A robot's forearm is turned by a threaded pinion, and this housing holds the pinion's two bearings in a 50 mm H7 bore of the elbow against up to 3.4 kN of thrust. With zero at the elbow's face on the pinion's axis, a 12 x 42 x 25 mm thrust bearing lies from 8 mm below to 17 mm above, under a 5 mm keeper with two M5 screws 54 mm apart; a needle bearing of 28 mm outside and 12 mm width lies from 35 to 23 mm below, and a ring gear sweeps past 38 mm below. Above the keeper runs a 59.2 mm gear, driven by a 24 mm pinion 40 mm to one side, whose motor plate rests 41 mm above zero, is located by two 6 mm dowels and is held by four M5 screws through to the elbow on a 78 x 62 mm rectangle; the gears run in grease, and 1,000 housings are needed a year. Seen from above, with x pointing from the motor's pinion to the large gear and y to the left of x, the dowels stand at (-26, -32) and (33, 19) mm from zero, and the screws' rectangle, its 78 mm along x, is centred on (-13, 0). A 50 x 2 mm O-ring, in a step at the mouth of the elbow's bore, seals against the housing's face.

Both bearings must share one axis, and the motor plate must keep its 40 mm gear distance. One solid block does both. It is sand-cast in A356 and treated to T6, and the milling cutter makes the rooms, so the foundry needs no core.

The block is 112 x 78 mm and 41 mm high. A 49.96 mm snout, 36 mm long, fits the elbow's bore and stops 2 mm short of the ring gear. The thrust bearing rests on a land between 30 and 42 mm: 3,400 N on 678 mm² is 5 MPa. The 30 mm relief inside it keeps the turning ring off the housing. The seat is 0.4 mm shallower than the bearing, so the keeper clamps the ring and not the block.

A 62.2 mm recess clears the large gear and a 30 mm one the motor's pinion. The two dowel holes are reamed in one set-up.

The model, in CadQuery:

```python
"""J4 drive housing. Z points up; the brief's zero lies at x = 28, y = 0, z = 116, and the motor's pinion toward -x."""

from math import cos, radians, sin, tan
import cadquery as cq

DRAFT, LEAD = 1.5, 0.5
PITCH = {3: 0.5, 4: 0.7, 5: 0.8, 6: 1, 8: 1.25, 10: 1.5, 12: 1.75, 16: 2}
CLEARANCE = {3: 3.4, 4: 4.5, 5: 5.5, 6: 6.6, 8: 9, 10: 11, 12: 13.5, 16: 18}

MODULE, PINION, WHEEL = 0.8, 28, 72  # the spur stage between the wrist motor and its hypoid pinion
J4_OFFSET = 28
NEEDLE = (22, 28, 12)
NEEDLE_SEAT = NEEDLE[1] - 0.03  # R6, for a drawn cup in light metal
THRUST_D, THRUST_W = 42, 25  # ZKLN1242
THRUST_RELIEF = 30  # under a thrust bearing, so that only its outer ring rests on the housing
SLIP = 0.04
THRUST_NIP = 0.4  # a ZKLN1242 stands so far proud of its seat, so that the keeper closes on its ring; it may be 0.25 under its width
SNOUT_D = 50
J4_SNOUT, J4_THRUST, J4_FACE, J4_PLATE = 80, 108, 116, 157  # heights along the pinion's axis
J4_MOTOR_OFFSET = J4_OFFSET - MODULE * (PINION + WHEEL) / 2
KEEPER_SPAN = 54
KEEPER_T = 5
J4_DOWELS = [(2, -32), (61, 19)]
WHEEL_TIP = MODULE * (WHEEL + 2)
WHEEL_FACE = 11
J4_OUTLINE = (-44, 68, -39, 39, 7)


def turned(points):
    """Revolves a section of corners (diameter, z) about the Z axis."""
    return (
        cq.Workplane("XZ")
        .polyline([(d / 2, z) for d, z in points])
        .close()
        .revolve(360, (0, 0, 0), (0, 1, 0))
    )


def drilling(d, depth, thread=0, length=0):
    """A drilled hole below z = 0; with a thread of that size over a length."""
    mouth = [(d, -length), (thread, -length), (thread, 0)] if thread else [(d, 0)]
    return turned([(0, -depth - d / 2 * tan(radians(20))), (d, -depth), *mouth, (0, 0)])


# The drafted body, between its faced plate side and its shoulder
u0, u1, v0, v1, radius = J4_OUTLINE
inset = 2 * tan(radians(DRAFT))  # the outline is given 2 above the plate
outline = (
    cq.Sketch()
    .rect(u1 - u0 - 2 * inset, v1 - v0 - 2 * inset)
    .vertices()
    .fillet(radius - inset)
)
housing = (
    cq.Workplane(cq.Plane(((u0 + u1) / 2, (v0 + v1) / 2, J4_PLATE), (1, 0, 0), (0, 0, -1)))
    .placeSketch(outline)
    .extrude(J4_PLATE - J4_FACE, taper=DRAFT)
)

# A round pilot that is left standing on a faced shoulder
snout = (
    cq.Workplane("XY", origin=(J4_OFFSET, 0, J4_SNOUT))
    .circle((SNOUT_D - SLIP) / 2)
    .extrude(J4_FACE - J4_SNOUT)
)
housing = housing.union(snout)

# Room for the motor's pinion
room = J4_PLATE - J4_THRUST - THRUST_W
floor = J4_PLATE - room - THRUST_NIP
motor_room = (
    cq.Workplane("XY", origin=(J4_MOTOR_OFFSET, 0, floor))
    .circle(30 / 2)
    .extrude(J4_PLATE - floor)
)
housing = housing.cut(motor_room)

# Wheel room, thrust bearing seat, relief, passage and needle bearing seat
wheel_floor = J4_PLATE - (room - WHEEL_FACE + 1.5)
needle_floor = J4_SNOUT + NEEDLE[2] + 1
bores = turned([
    (0, J4_PLATE),
    (WHEEL_TIP + 3, J4_PLATE),
    (WHEEL_TIP + 3, wheel_floor),
    (THRUST_D + 2, wheel_floor),
    (THRUST_D + 2, floor),
    (THRUST_D + 2 * LEAD, floor),
    (THRUST_D, floor - LEAD),
    (THRUST_D, J4_THRUST),
    (THRUST_RELIEF, J4_THRUST),
    (THRUST_RELIEF, J4_THRUST - 3),
    (NEEDLE[0] + 1, J4_THRUST - 3),
    (NEEDLE[0] + 1, needle_floor),
    (NEEDLE_SEAT, needle_floor),
    (NEEDLE_SEAT, J4_SNOUT + LEAD),
    (NEEDLE_SEAT + 2 * LEAD, J4_SNOUT),
    (0, J4_SNOUT),
])
housing = housing.cut(bores.translate((J4_OFFSET, 0, 0)))

# Pocket for the keeper: a belt round its middle and its two ears
ear, middle, reach = 5.5 + 0.8, 19 + 0.8, KEEPER_SPAN / 2
c = (middle - ear) / reach
s = (1 - c**2) ** 0.5
keeper_pocket = (
    cq.Workplane(cq.Plane((J4_OFFSET, 0, floor), (0, 1, 0), (0, 0, 1)))
    .moveTo(reach + ear * c, -ear * s)
    .threePointArc((reach + ear, 0), (reach + ear * c, ear * s))
    .lineTo(middle * c, middle * s)
    .threePointArc((0, middle), (-middle * c, middle * s))
    .lineTo(-reach - ear * c, ear * s)
    .threePointArc((-reach - ear, 0), (-reach - ear * c, -ear * s))
    .lineTo(-middle * c, -middle * s)
    .threePointArc((0, -middle), (middle * c, -middle * s))
    .close()
    .extrude(J4_PLATE - floor)
)
housing = housing.cut(keeper_pocket)

# Threads for the keeper's M5 x 16 screws
length = 16 - KEEPER_T - THRUST_NIP + 2 * PITCH[5]
keeper_thread = drilling(round(5 - PITCH[5] + 0.01, 1), length + 2 * PITCH[5], 5, length)
for v in (-KEEPER_SPAN / 2, KEEPER_SPAN / 2):
    housing = housing.cut(keeper_thread.translate((J4_OFFSET, v, floor)))

# Dowel holes
for u, v in J4_DOWELS:
    housing = housing.cut(drilling(6, 10).translate((u, v, J4_PLATE)))

# Clearance holes for the housing's screws
screw_holes = (
    cq.Workplane("XY", origin=(15, 0, J4_FACE - 1))
    .rarray(78, 62, 2, 2)
    .circle(CLEARANCE[5] / 2)
    .extrude(J4_PLATE - J4_FACE + 2)
)
housing = housing.cut(screw_holes)

result = housing
```
